We need the upper cover of a servo gearbox. It also carries the servo's mounting ears. Measure in mm from the centre of its seam, z up.

- Case below: 65.8 × 30, with a 0.8 thick O-ring in a groove 0.4 to 1.4 in from its edge. Dowels 2 across stand 4 high at ±(26.2, −12). 2.2 thread-forming screws rise 8 at (±29.9, ±12); M2 screws, with 3.5 × 1.3 heads over 2 × 0.5 O-rings, go down at (−9.8, −11.9) and (3.9, 11.9).
- Output at (−20, 0): needle bearing 12 × 8 from z 10.2, 1,720 N; an 8 × 1 O-ring above it; 8 shaft.
- Bushes: 7 × 7 at (−6.14, 3.91), z 10.5; 6 × 3.6 at (0, −6.4) and (8.20, −4.51), z 13.9; 4.5 × 3 at (10.44, 3.14), z 14.7.
- Gears inside, counted from the motor: second wheel 13.3 across, teeth z 10.7 to 13.3, at (8.20, −4.51); third wheel 13.3 across, up to z 10.1, at (0, −6.4), to be stopped at z 10.4; output wheel 21.8 across, up to z 9.7. The third and fourth gears turn on 3 mm pins, which end in the bushes at (0, −6.4) and (−6.14, 3.91).
- Panel: grommets for 5.4 holes on 76 × 17.5; ear undersides z 2.2.

The last gear mesh pushes the output and the 7 mm bush opposite ways. Splashing water; 20,000 a year.

Four bush seats, a bearing seat and two ears in one piece, 20,000 times a year, point to a moulding. In PA6-GF30 the bearing's seat sees 1,720/(12 × 8) = 18 MPa, and the shape comes out of a straight-pull mould that parts under the ears.

The 1,720 N decides the inside. The output's boss is webbed to the side walls, the end wall and a screw boss. Two further webs, 2 mm thick and 5.4 mm between centres, tie it to the 7 mm bush's boss, because the mesh pushes those two opposite ways. The needle bearing presses into an 11.92 mm seat, with a 9.65 mm seat above it for the O-ring.

One dowel enters a 2.06 mm hole and the other a slot 0.3 mm longer, so moulding shrinkage between them doesn't jam the cover. The ears are 3.8 mm thick, each with a triangular rib running up the end wall. Their holes open to the ends through 2.8 mm slots.

The part in CadQuery (millimetres):

```python
"""Gear cover. z = 0 is the underside of the servo's case, so the cover's seam lies at z 28.8."""

import math
import cadquery as cq

CASE_L, CASE_W, CORNER_R = 65.8, 30, 3
HIGH_SEAM = 28.8
TOP = 47.9
DRAFT = 0.6
BOSS_DRAFT = 1
LEAD_IN, INSIDE_R = 0.3, 0.6
CORNER_SCREWS = [(sx * (CASE_L / 2 - CORNER_R), sy * (CASE_W / 2 - CORNER_R)) for sx in (-1, 1) for sy in (-1, 1)]
TOP_SCREWS = [(-9.8, -11.9), (3.9, 11.9)]
DOWELS = [(-26.2, 12), (26.2, -12)]
EAR_L, EAR_W, EAR_Z, EAR_T, EAR_R = 83, 29.8, 31, 3.8, 0.8
MOUNT_PITCH, MOUNT_HOLE_D, MOUNT_SLOT_W = (76, 17.5), 5.4, 2.8
RIB_W, RIB_H, RIB_END = 1.4, 2.6, 40.8
SHOULDER = [(-33, 41.2), (-23.2, 46.3), (-7.5, 46.3), (33, 39.6)]  # x, z
CROWN_FOOT_Z, CROWN_X, CROWN_FOOT_W = 38.6, (-31.6, 28.4), 27.8
CROWN_TOP_END, CROWN_TOP_W, CROWN_R = 26.2, 26.8, 1.2
BEVEL = [(-33, 42.9), (-23.7, TOP), (33, TOP)]  # x, z
EDGE_R, SMALL_R = 0.4, 0.3
RING_D, RING_TOP, RING_FLANK, RING_FOOT_Z = 17, 48.9, 25, 43.2
PIN_BOSS_D, PIN_BOSS_H = 5.8, 1.2
LABEL_X, LABEL_SIZE, LABEL_DEPTH, LABEL_R = 15.2, (16.5, 20.4), 0.2, 0.5
SCREW_BOSS_D, SCREW_BOSS_WINGS, HEAD_BORE_D, HEAD_SEAT_Z = 5.5, (8, 2.8), 4.3, 46.5
TOP_RING_SEAT, TOP_HOLE_D = (2.8, 0.65), 2.3  # diameter and depth under each top screw's head, and the hole below it
RIM, ROOF, BOSS_WALL = 1.5, 1.8, 1.7
WEB_T, WEB_Z = 1.3, 39.6  # the webs that tie the loaded bosses to the walls
TWIN_WEB_T, TWIN_WEB_PITCH = 2, 5.4  # the two webs between the output's boss and the fourth pin's
DOWEL_BOSS_D, DOWEL_HOLE, DOWEL_SLOT = 4.2, (2.06, 4.6), 0.3  # outside; diameter and depth; extra length of the second hole
CORNER_PILOT = (1.7, 9.5)  # diameter at its floor, depth
SHAFT_HOLE_D = 8.3
DECK_T = 2
WELL_Z = 21.4
SEAT_FLOOR = 1
# Gears: module, teeth, shift
MOTOR_PINION, FIRST_WHEEL = (0.3, 12, 0.5), (0.3, 40, -0.5)
FIRST_PINION, SECOND_WHEEL = (0.3, 10, 0.4), (0.3, 43, -0.4)
SECOND_PINION, THIRD_WHEEL = (0.4, 10, 0.4), (0.4, 32, -0.4)
THIRD_PINION, FOURTH_WHEEL = (0.6, 11, 0.4), (0.6, 29, -0.4)
FOURTH_PINION, OUTPUT_WHEEL = (0.8, 10, 0.4), (0.8, 26, -0.4)
FINE_MESH_PLAY = 0.02  # on the centre distances of the three fine meshes
# Wheels: face, bore, hub (the height of its thrust face)
FIRST, SECOND, THIRD, FOURTH = (1.8, 2.4, 0.3), (2.6, 3.2, 0.3), (5.4, 5, 0), (6, 6.5, 0)
END_FLOAT = 0.3
WHEEL_GAP = 0.6
PIN_BORE = 3.02
SHIM, WASHER, THRUST_SHIM = (6, 3.06, 0.5), (6, 2.7, 0.5), (14, 8.06, 0.2)  # outside, bore, thickness: DIN 988, ISO 7089, DIN 988
# Bushes: diameter, length, bore
LONG_BUSH = (7, 7, PIN_BORE)
PIN_BUSH = (6, 3.6, 3.1)
SHAFT_BUSH = (4.5, 3, 2.5)
OUTPUT_FACE = 10
NEEDLE_BEARING_OD = 12
NEEDLE_BEARING_L = 8
CUP_PRESS = 0.08
SHAFT_RING_SEAT = (9.65, 1.2)  # diameter, height, for an O-ring 8 x 1


def slope(degrees):
    return math.tan(math.radians(degrees))


def polar(radius, degrees):
    return radius * math.cos(math.radians(degrees)), radius * math.sin(math.radians(degrees))


def heading(a, b):
    return math.degrees(math.atan2(b[1] - a[1], b[0] - a[0]))


def centres(pinion, wheel):
    module = pinion[0]
    return module * (pinion[1] + wheel[1]) / 2 + FINE_MESH_PLAY * (module < THIRD_PINION[0])


def axis_between(a, to_a, b, to_b):
    """The axis at these centre distances from a and b, left of the line from a to b."""
    span = math.dist(a, b)
    angle = math.degrees(math.acos((to_a**2 + span**2 - to_b**2) / (2 * to_a * span)))
    x, y = polar(to_a, heading(a, b) + angle)
    return a[0] + x, a[1] + y


OUTPUT_AT, THIRD_AT = (-20, 0), (0, -6.4)
MOTOR_AT, SECOND_HEADING = (17.6, 0), 13
FOURTH_AT = axis_between(OUTPUT_AT, centres(FOURTH_PINION, OUTPUT_WHEEL), THIRD_AT, centres(THIRD_PINION, FOURTH_WHEEL))
SECOND_AT = tuple(a + b for a, b in zip(THIRD_AT, polar(centres(SECOND_PINION, THIRD_WHEEL), SECOND_HEADING)))
FIRST_AT = axis_between(SECOND_AT, centres(FIRST_PINION, SECOND_WHEEL), MOTOR_AT, centres(MOTOR_PINION, FIRST_WHEEL))
DECK_Z = HIGH_SEAM - DECK_T
COARSE_Z = WELL_Z + SHIM[2]  # underside of the third and the fourth gear
OUTPUT_Z = COARSE_Z + FOURTH[0] + WHEEL_GAP
COARSE_TOP = OUTPUT_Z + OUTPUT_FACE
NEEDLE_Z = COARSE_TOP + THRUST_SHIM[2] + END_FLOAT
LONG_BUSH_Z = COARSE_TOP + SHIM[2] + END_FLOAT
ISLAND_TOP = DECK_Z + SEAT_FLOOR + SHAFT_BUSH[1]
THIRD_WHEEL_Z = ISLAND_TOP + FIRST[2] + FIRST[0] + WHEEL_GAP
SECOND_WHEEL_Z = THIRD_WHEEL_Z + THIRD[0] + WHEEL_GAP
HIGH_BUSH_Z = SECOND_WHEEL_Z + SECOND[0] + SECOND[2] + END_FLOAT
FIRST_BUSH_Z = HIGH_BUSH_Z + WASHER[2] + END_FLOAT
TOP_RING_Z = HEAD_SEAT_Z - TOP_RING_SEAT[1]
COVER_BUSHES = [(LONG_BUSH, FOURTH_AT, LONG_BUSH_Z), (PIN_BUSH, THIRD_AT, HIGH_BUSH_Z), (PIN_BUSH, SECOND_AT, HIGH_BUSH_Z), (SHAFT_BUSH, FIRST_AT, FIRST_BUSH_Z)]


def rounded_rect(length, width, radius):
    return cq.Sketch().rect(length, width).vertices().fillet(radius).reset()


def case_outline(inset=0):
    return rounded_rect(CASE_L - 2 * inset, CASE_W - 2 * inset, max(CORNER_R - inset, INSIDE_R))


def faces_up(face):
    return face.normalAt().z > 0.8


def below(line, drop=0):
    """All that lies under a line of x, z points, across the whole case."""
    points = [(line[-1][0], 0), *[(x, z - drop) for x, z in reversed(line)], (line[0][0], 0)]
    return cq.Workplane("XZ").polyline(points).close().extrude(CASE_W, both=True)


def drafted(at, d, z, root_z, draft=BOSS_DRAFT):
    """A boss or cored hole that is d across at z and widens toward root_z."""
    grown = d / 2 + abs(root_z - z) * slope(draft)
    radii = (d / 2, grown) if root_z > z else (grown, d / 2)
    return cq.Solid.makeCone(*radii, abs(root_z - z), pnt=cq.Vector(*at, min(z, root_z)))


def drafted_block(at, size, z, root_z, angle=0, draft=DRAFT):
    """A block that has this length and width at z and widens toward root_z."""
    length, width = size
    grown = 2 * abs(root_z - z) * slope(draft)
    return (
        cq.Workplane("XY", origin=(*at, z))
        .transformed(rotate=(0, 0, angle))
        .rect(length, width)
        .workplane(offset=root_z - z)
        .rect(length + grown, width + grown)
        .loft(ruled=True)
    )


def blended(body, feature, radius):
    """The body with the feature added, and a fillet where the two meet."""

    def where_they_meet(edge):
        middle = cq.Vertex.makeVertex(*edge.positionAt(0.5).toTuple())
        return middle.distance(body.val()) < 0.001 and middle.distance(feature) < 0.001

    return body.union(feature).edges().filter(where_they_meet).fillet(radius)


def crown(inset=0, drop=0):
    """The raised middle of the gear cover, or the room under it."""
    sections = []
    for z, end, width in ((CROWN_FOOT_Z, CROWN_X[1], CROWN_FOOT_W), (TOP, CROWN_TOP_END, CROWN_TOP_W)):
        start = CROWN_X[0] + (CROWN_FOOT_W - width) / 2
        section = rounded_rect(end - start - 2 * inset, width - 2 * inset, CROWN_R)
        sections.append(section.moved(cq.Location(cq.Vector((start + end) / 2, 0, z))))
    return (
        cq.Workplane("XY")
        .placeSketch(*sections)
        .loft()
        .intersect(below(BEVEL, drop))
        .faces()
        .filter(faces_up)
        .edges()
        .fillet(INSIDE_R if inset else EDGE_R)
    )


def screw_boss():
    """The boss of a top screw, whose wings blend it into the crown's flank."""

    def plan(z):
        grown = (TOP - z) * slope(DRAFT)
        inner = cq.selectors.BoxSelector((-SCREW_BOSS_D / 2, -SCREW_BOSS_D, -1), (SCREW_BOSS_D / 2, SCREW_BOSS_D, 1))
        outline = (
            cq.Sketch()
            .circle(SCREW_BOSS_D / 2 + grown)
            .rect(SCREW_BOSS_WINGS[0] + 2 * grown, SCREW_BOSS_WINGS[1] + 2 * grown)
            .clean()
            .vertices(inner)
            .fillet(CROWN_R - grown)
            .reset()
        )
        return outline.moved(cq.Location(cq.Vector(0, 0, z)))

    return cq.Workplane("XY").placeSketch(plan(CROWN_FOOT_Z), plan(TOP)).loft().faces(">Z").edges().fillet(SMALL_R)


def ear_plate():
    return (
        cq.Workplane("XY", origin=(0, 0, EAR_Z))
        .placeSketch(rounded_rect(EAR_L, EAR_W, EAR_R))
        .extrude(EAR_T, taper=DRAFT)
        .faces(">Z")
        .edges()
        .fillet(SMALL_R)
    )


def gear_cover_skin():
    ear_top = EAR_Z + EAR_T
    skin = (
        cq.Workplane("XY", origin=(0, 0, EAR_Z))
        .placeSketch(case_outline())
        .extrude(TOP - EAR_Z, taper=DRAFT)
        .intersect(below(SHOULDER))
        .faces()
        .filter(faces_up)
        .edges()
        .fillet(EDGE_R)
    )
    # Crown, ring round the output and boss over the third pin, each blended at its foot
    for feature in (crown().val(), drafted(OUTPUT_AT, RING_D, RING_TOP, RING_FOOT_Z, RING_FLANK), drafted(THIRD_AT, PIN_BOSS_D, TOP + PIN_BOSS_H, TOP - ROOF)):
        skin = blended(skin, feature, EDGE_R)
    skin = skin.edges().filter(lambda e: e.Center().z > RING_TOP - 0.01).fillet(EDGE_R)
    boss = screw_boss()
    for x, y in TOP_SCREWS:
        skin = skin.union(boss.translate((x, y, 0)))
    label = cq.Workplane("XY", origin=(LABEL_X, 0, TOP)).placeSketch(rounded_rect(*LABEL_SIZE, LABEL_R)).extrude(-LABEL_DEPTH)
    skin = skin.cut(label)
    # Ears, with their blends, open holes and ribs
    ear_feet = cq.selectors.BoxSelector((-CASE_L / 2, -CASE_W, ear_top - 0.01), (CASE_L / 2, CASE_W, ear_top + 0.01))
    skin = skin.union(ear_plate()).edges(ear_feet).fillet(SMALL_R)
    for sx in (-1, 1):
        for sy in (-1, 1):
            x, y = sx * MOUNT_PITCH[0] / 2, sy * MOUNT_PITCH[1] / 2
            skin = skin.cut(drafted((x, y), MOUNT_HOLE_D, EAR_Z, ear_top, DRAFT))
            skin = skin.cut(drafted_block((sx * EAR_L / 2, y), (EAR_L - MOUNT_PITCH[0], MOUNT_SLOT_W), ear_top, EAR_Z, draft=-DRAFT))
    ribs = (
        cq.Workplane("XZ", origin=(0, 0, ear_top))
        .polyline([(-RIB_END, 0), (RIB_END, 0), (CASE_L / 2 - 1, RIB_H), (1 - CASE_L / 2, RIB_H)])
        .close()
        .extrude(RIB_W / 2, both=True)
    )
    skirt = cq.Workplane("XY", origin=(0, 0, HIGH_SEAM)).placeSketch(case_outline()).extrude(EAR_Z - HIGH_SEAM)
    return skin.union(ribs).union(skirt)


def web(a, b, thickness=WEB_T, z=WEB_Z):
    """A drafted wall from a to b, which hangs from the roof."""
    middle = ((a[0] + b[0]) / 2, (a[1] + b[1]) / 2)
    return drafted_block(middle, (math.dist(a, b), thickness), z, TOP, heading(a, b))


def gear_room():
    """The hollow of the gear cover, between its bosses and webs"""
    stop_z, wall_y = SECOND_WHEEL_Z - WHEEL_GAP + END_FLOAT, CASE_W / 2
    room = (
        cq.Workplane("XY", origin=(0, 0, HIGH_SEAM))
        .placeSketch(case_outline(RIM))
        .extrude(TOP - HIGH_SEAM, taper=DRAFT)
        .intersect(below(SHOULDER, ROOF))
        .faces()
        .filter(faces_up)
        .edges()
        .fillet(INSIDE_R)
        .union(crown(BOSS_WALL, ROOF))
    )
    for at in CORNER_SCREWS + TOP_SCREWS:
        room = room.cut(drafted(at, SCREW_BOSS_D, HIGH_SEAM, TOP, DRAFT))
    for at in DOWELS:
        room = room.cut(drafted(at, DOWEL_BOSS_D, HIGH_SEAM, TOP, DRAFT))
    room = room.cut(drafted(OUTPUT_AT, NEEDLE_BEARING_OD + 2 * ROOF, NEEDLE_Z, TOP))
    for bush, at, z in COVER_BUSHES:
        room = room.cut(drafted(at, bush[0] + 2 * BOSS_WALL, stop_z if at == THIRD_AT else z, TOP))
    # Half of the third pin's boss reaches down, to stop the third gear; the other half is cut back for the second wheel
    pin_bush_d = PIN_BUSH[0]
    dx, dy = polar(pin_bush_d / 2, SECOND_HEADING)
    half = (pin_bush_d, pin_bush_d + 2 * BOSS_WALL + 2 * LEAD_IN)
    room = room.union(drafted_block((THIRD_AT[0] + dx, THIRD_AT[1] + dy), half, HIGH_BUSH_Z, stop_z, SECOND_HEADING, BOSS_DRAFT))
    for a, b in (
            (OUTPUT_AT, (OUTPUT_AT[0], wall_y)), (OUTPUT_AT, (OUTPUT_AT[0], -wall_y)), (OUTPUT_AT, (-CASE_L / 2, 0)), (OUTPUT_AT, TOP_SCREWS[0]),
            (FOURTH_AT, (FOURTH_AT[0], wall_y)), (FOURTH_AT, TOP_SCREWS[1]), (FOURTH_AT, THIRD_AT), (THIRD_AT, (THIRD_AT[0] - 2 * WEB_T, -wall_y))):
        room = room.cut(web(a, b))
    # The last mesh pushes the output's boss and the fourth pin's opposite ways, so two webs tie them
    for side in (-1, 1):
        dx, dy = polar(side * TWIN_WEB_PITCH / 2, heading(OUTPUT_AT, FOURTH_AT) + 90)
        room = room.cut(web(*[(x + dx, y + dy) for x, y in (OUTPUT_AT, FOURTH_AT)], TWIN_WEB_T))
    return room.union(drafted(THIRD_AT, pin_bush_d + 2 * LEAD_IN, HIGH_BUSH_Z, stop_z))


def seat(at, d, mouth_z, depth):
    """A parallel pocket with a lead-in; depth is negative if it runs downward."""
    way = math.copysign(1, depth)
    return (
        cq.Workplane("XZ", origin=(*at, mouth_z))
        .polyline([(0, 0), (d / 2 + LEAD_IN, 0), (d / 2, way * LEAD_IN), (d / 2, depth), (0, depth)])
        .close()
        .revolve(360, (0, 0, 0), (0, 1, 0))
    )


cover = gear_cover_skin().cut(gear_room())
# Needle bearing, shaft ring and the way out for the spline
cover = cover.cut(seat(OUTPUT_AT, NEEDLE_BEARING_OD - CUP_PRESS, NEEDLE_Z, NEEDLE_BEARING_L))
for d, height in (SHAFT_RING_SEAT, (SHAFT_HOLE_D, NEEDLE_BEARING_L)):
    cover = cover.cut(cq.Workplane("XY", origin=(*OUTPUT_AT, NEEDLE_Z + NEEDLE_BEARING_L)).circle(d / 2).extrude(height))
# Seats of the upper bushes, and a hole and a slot for the dowels
for (d, length, bore), at, z in COVER_BUSHES:
    cover = cover.cut(seat(at, d, z, length))
cover = cover.cut(seat(DOWELS[0], DOWEL_HOLE[0], HIGH_SEAM, DOWEL_HOLE[1]))
for grown, depth, taper in ((0, DOWEL_HOLE[1], 0), (2 * LEAD_IN, LEAD_IN, 45)):
    width = DOWEL_HOLE[0] + grown
    cover = cover.cut(
        cq.Workplane("XY", origin=(*DOWELS[1], HIGH_SEAM))
        .slot2D(DOWEL_SLOT + width, width, heading(*DOWELS))
        .extrude(depth, taper=taper)
    )
# Screw holes, and the seats of the top screws' rings
for at in TOP_SCREWS:
    cover = cover.cut(drafted(at, TOP_HOLE_D, TOP_RING_Z, HIGH_SEAM, DRAFT))
head_seats = cq.Workplane("XY", origin=(0, 0, HEAD_SEAT_Z)).pushPoints(TOP_SCREWS)
cover = cover.cut(head_seats.circle(HEAD_BORE_D / 2).extrude(TOP - HEAD_SEAT_Z))
ring_seats = cq.Workplane("XY", origin=(0, 0, TOP_RING_Z)).pushPoints(TOP_SCREWS)
cover = cover.cut(ring_seats.circle(TOP_RING_SEAT[0] / 2).extrude(TOP_RING_SEAT[1]))
for at in CORNER_SCREWS:
    cover = cover.cut(drafted(at, CORNER_PILOT[0], HIGH_SEAM + CORNER_PILOT[1], HIGH_SEAM, DRAFT))

result = cover
```
